- Supports the free end of a robot's elbow pin in one ear of an aluminium fork, and sets the preload of two tapered roller bearings on that pin. The ear itself must carry no thrust.
- Distances run outward from the outer face of the nearer bearing's inner ring.
- Pin: 30 mm, ends at 21 mm, with an M12 thread in its end. Shim rings of 20 x 28 mm, in a stack about 2 mm thick, go against that end.
- Seal lip for a 40 mm shaft, from 1 to 9 mm.
- Ear: 40 mm bore, from 12 to 50 mm. A cover's spigot fills the last 1 mm.
- Radial load about 10 kN; the forearm swings, the pin stands still.
- Greased inside, dusty outside. 400 per year.

The piece is a cup that slides over the pin and slides in the ear. A screw through its floor pulls it against the bearing ring until the floor meets the shims. The shim stack then sets the preload, and the ear only guides.

Its outside is 39.96 mm, for 0.04 mm of play in the ear. The same surface runs under the seal, so it is ground. The bore is 30 mm and 23 mm deep, which holds 21 mm of pin and the 2 mm of shims, with a 5 mm wall. The 10 mm floor has a 13.5 mm hole for the M12 screw.

At 33 mm long it bears on 21 mm of the ear, so 10 kN gives 10,000 / (21 x 40) = 12 MPa on the aluminium. That also leaves 16 mm under the cover for a 12 mm screw head.

I turn it from tempered 42CrMo4 and blacken it. Tempered, this steel has about 30 HRC, and a lip that runs in dust needs about 55 HRC, or it wears a groove and leaks. So I have the first 10 mm of the outside, from the open end, induction-hardened to at least 55 HRC, 1 to 2 mm deep, before outside and bore are finished. This band covers the lip's 1 to 9 mm and ends 2 mm short of the ear.

The part in CadQuery (millimetres):

```python
"""Elbow sleeve. z = 0 is the floor's outer face, 33 mm out from the bearing ring, and +z points outward; the open end, which meets the ring, is at z = -33."""

import cadquery as cq

CLEARANCE = {3: 3.4, 4: 4.5, 5: 5.5, 6: 6.6, 8: 9, 10: 11, 12: 13.5}
LEAD = 0.5
SLIP = 0.04
B32006_BORE = 30
ELBOW_SEAL_BORE = 40


def cup(d, bore_d, length, floor, m):
    return (
        cq.Workplane("XY")
        .circle((d - SLIP) / 2)
        .extrude(-length)
        .faces("|Z")
        .edges()
        .chamfer(LEAD)
        .faces("<Z")
        .workplane()
        .hole(bore_d, length - floor)
        .faces("<Z")
        .edges(cq.selectors.RadiusNthSelector(0))
        .chamfer(LEAD)
        .faces(">Z")
        .workplane()
        .hole(CLEARANCE[m])
    )


ELBOW_PIN_D = ELBOW_SEAL_BORE
ELBOW_SLEEVE = cup(ELBOW_PIN_D, B32006_BORE, 33, 10, 12)  # outside induction-hardened under the seal, z = -33 to -23, to at least 55 HRC

result = ELBOW_SLEEVE
```
